Twelve separately wound teeth, 30° apart, close into the stator ring of a 0.46 N m servo motor. Design the sheet for one tooth. Fifty-five of them and a pierced end sheet make a 28 mm stack.

From the motor's axis: the rotor is 25.2 mm across and needs a 0.4 mm running gap. The housing's 48 mm bore is shrunk on with 0.08 mm of interference. Each tooth takes 120 turns of 0.265 mm wire over 0.2 mm slot paper. An insulator at each end locates by a peg, 1.1 mm radially by 2.1 mm across, at radius 22.2 on the tooth's centreline.

The flux alternates at up to 533 Hz. Stacks must leave the press as one piece, find their neighbours without a fixture for each joint, and be welded outside without the bead touching the housing. We use 7.9 million sheets a year.

At this number a progressive die is the only sensible route, and it can lock the sheets as it blanks them. The strip is M400-50A, 0.5 mm thick. Two half-sheared pegs of 1 mm join each sheet to the next.

The tooth is 3.4 mm wide. The tooth pitch at the bore is 26π / 12 = 6.8 mm, so the tooth works at about twice the gap's flux density. Its tip widens to 5.4 mm and leaves a 1.4 mm slot mouth. The slot gives each coil side about 12 mm² for 120 × 0.055 = 6.6 mm² of copper.

The yoke is 3.6 mm deep at the tooth, which leaves iron beside the peg's slot. A ridge on one end and a groove on the other key neighbouring teeth together. Half-round notches at the outer seams keep the weld bead below the 48.08 mm outside.

CAD program (FreeCAD, mm):

```python
"""Stator lamination."""

import math
import FreeCAD as App
import Part
from FreeCAD import Vector

STATOR_BORE = 48
TEETH = 12
SHEET = 0.5
STATOR_D, STATOR_ID = STATOR_BORE + 0.08, 26  # the housing goes on at 180 C with 0.1 of play, and still grips at 100 C
TOOTH_W, TIP_W, TIP_BACK, YOKE_AT, SLOT_CORNER = 3.4, 5.4, 14.3, 20.4, 0.3
RIDGE_R, RIDGE_AT, WELD_GROOVE_R = 0.5, 22.3, 0.5
LOCK_D, LOCK_H, LOCK_TIGHT, STATOR_LOCKS = 1, SHEET / 2, 0.02, [(22, -3.3), (22, 3.3)]  # half-sheared pegs, by which the die locks each sheet to the next
PEG_AT = 22.2
PEG_HOLE = (1.2, 2.2)
HALF_PITCH = 180 / TEETH


def polar(r, angle):
    return r * math.cos(math.radians(angle)), r * math.sin(math.radians(angle))


def circle_of(r, angles):
    return [polar(r, a) for a in angles]


def slope(angle):
    return math.tan(math.radians(angle))


def stator_blank():
    """The tooth and its piece of the yoke, with rounded slot corners."""
    rounded = [(TIP_BACK, TIP_W / 2), (TIP_BACK, TOOTH_W / 2), (YOKE_AT, TOOTH_W / 2)]
    side = [(math.sqrt((STATOR_ID / 2) ** 2 - (TIP_W / 2) ** 2), TIP_W / 2), *rounded,
            (YOKE_AT, YOKE_AT * slope(HALF_PITCH)), polar(STATOR_D / 2, HALF_PITCH)]
    upper = [Vector(x, y, 0) for x, y in side]
    lower = [Vector(x, -y, 0) for x, y in reversed(side)]
    outside = Part.Arc(upper[-1], Vector(STATOR_D / 2, 0, 0), lower[0]).toShape()
    bore = Part.Arc(lower[-1], Vector(STATOR_ID / 2, 0, 0), upper[0]).toShape()
    wire = Part.Wire(Part.makePolygon(upper).Edges + [outside] + Part.makePolygon(lower).Edges + [bore])
    blank = Part.Face(wire).extrude(Vector(0, 0, SHEET))

    corners = [Vector(x, s * y, SHEET / 2) for x, y in rounded for s in (1, -1)]
    edges = [e for e in blank.Edges if any(e.CenterOfMass.distanceToPoint(c) < 0.001 for c in corners)]
    return blank.makeFillet(SLOT_CORNER, edges)


def peg_slot():
    r = PEG_HOLE[0] / 2
    end = PEG_HOLE[1] / 2
    y = end - r
    a, b = Vector(PEG_AT + r, -y, 0), Vector(PEG_AT + r, y, 0)
    c, d = Vector(PEG_AT - r, y, 0), Vector(PEG_AT - r, -y, 0)
    wire = Part.Wire([
        Part.LineSegment(a, b).toShape(),
        Part.Arc(b, Vector(PEG_AT, end, 0), c).toShape(),
        Part.LineSegment(c, d).toShape(),
        Part.Arc(d, Vector(PEG_AT, -end, 0), a).toShape(),
    ])
    return Part.Face(wire).extrude(Vector(0, 0, SHEET))


# ridge and groove key it to its neighbours
ridge = Part.makeCylinder(RIDGE_R, SHEET, Vector(*polar(RIDGE_AT, HALF_PITCH), 0))
groove_at = Vector(*polar(RIDGE_AT, -HALF_PITCH), 0)
groove = Part.makeCylinder(RIDGE_R + 0.02, SHEET, groove_at)
groove = groove.rotated(groove_at, Vector(0, 0, 1), 180)  # seam on the open side

# the seam's bead stays under the ring's outside
weld_grooves = [Part.makeCylinder(WELD_GROOVE_R, SHEET, Vector(x, y, 0))
                for x, y in circle_of(STATOR_D / 2, (-HALF_PITCH, HALF_PITCH))]

locks = STATOR_LOCKS
lock_holes = [Part.makeCylinder(LOCK_D / 2, LOCK_H, Vector(x, y, 0)) for x, y in locks]
lock_pegs = [Part.makeCylinder((LOCK_D + LOCK_TIGHT) / 2, LOCK_H, Vector(x, y, SHEET)) for x, y in locks]

sheet = stator_blank().fuse(ridge).removeSplitter()
sheet = sheet.cut([groove, *weld_grooves, peg_slot(), *lock_holes])
sheet = sheet.fuse(lock_pegs).removeSplitter()

result = sheet
Part.show(result)
```
